Design the piece that joins a thin steel bellows to a pipe in a vacuum coupling; 2,000 are needed a year. Zero is the plane where both neighbours end. On one side is the bellows' cuff, 101.4 mm outside and 0.2 mm thick: it runs straight for 5.4 mm, then curls outward with an outer radius of 1.4 mm into a flat wall at 6.8 mm, which flexes in use. On the other side is a 304L pipe end, 106.8 mm outside over its last 3 mm, with a 0.8 mm lip. Both must be joined leak-tight, reached from the pipe side before and after the pipe is fitted. Clamp claws need everything kept within 115 mm. The load is at most 1,030 N along the axis, with 1 bar outside.

The cuff is too thin to hold its own shape at a weld, so the ring backs it almost to the first fold. It is turned from a slice of 304L hollow bar, with neck and bore in one chucking so that the thin wall stays even.

The bore is 101.5 mm, 0.05 mm clear of the cuff all round. The neck is 104 mm outside; its 1.25 mm wall draws little heat from the cuff's edge weld. It ends at 6.5 mm, 0.3 mm short of the flat wall. The bore's mouth is rounded to 0.9 mm, so it nests inside the 1.4 mm curl, and the neck's outer edge is rounded to 0.3 mm because it faces the thin ply.

On the pipe side, a 109.5 mm rim laps 1.5 mm over the pipe in a 107 mm socket. The web left behind the socket floor is 1 mm thick, close to the pipe's 0.8 mm lip, so the two melt together.

CAD program (build123d, mm):

```python
"""Weld ring. The rim starts at z = 0 and laps over the stub, which is the brief's pipe end; the brief's zero is the socket's floor, here at z = 1.5. The neck backs the cuff over its whole length."""

from build123d import *

EDGE_BREAK = 0.3
SOCKET_D = 107  # 0.2 over the pipe's 106.8 end
RIM_D = 109.5
RIM_L = 2.5
RIM_LAP = 1.5  # over the stub's spigot
NECK_D = 104
RING_L = 8
RING_BORE = 101.5
MOUTH_R = 0.9  # leads the cuff in and backs the end root


def circle_edge(piece, d, z):
    """The round edge of that diameter at that height."""
    return [e for e in piece.edges().filter_by(GeomType.CIRCLE)
            if abs(2 * e.radius - d) < 0.01 and abs(e.arc_center.Z - z) < 0.01]


with BuildPart() as ring:
    with BuildSketch():
        Circle(RIM_D / 2)
    extrude(amount=RIM_L)
    with BuildSketch():
        Circle(NECK_D / 2)
    extrude(amount=RING_L)
    Hole(RING_BORE / 2)
    with BuildSketch():  # socket for the stub
        Circle(SOCKET_D / 2)
    extrude(amount=RIM_LAP, mode=Mode.SUBTRACT)
    fillet(circle_edge(ring, RING_BORE, RING_L), MOUTH_R)
    fillet(circle_edge(ring, NECK_D, RING_L), EDGE_BREAK)  # no sharp edge faces the thin ply
    for d, z in ((RIM_D, 0), (RIM_D, RIM_L), (SOCKET_D, 0)):
        chamfer(circle_edge(ring, d, z), EDGE_BREAK)

result = ring.part
```
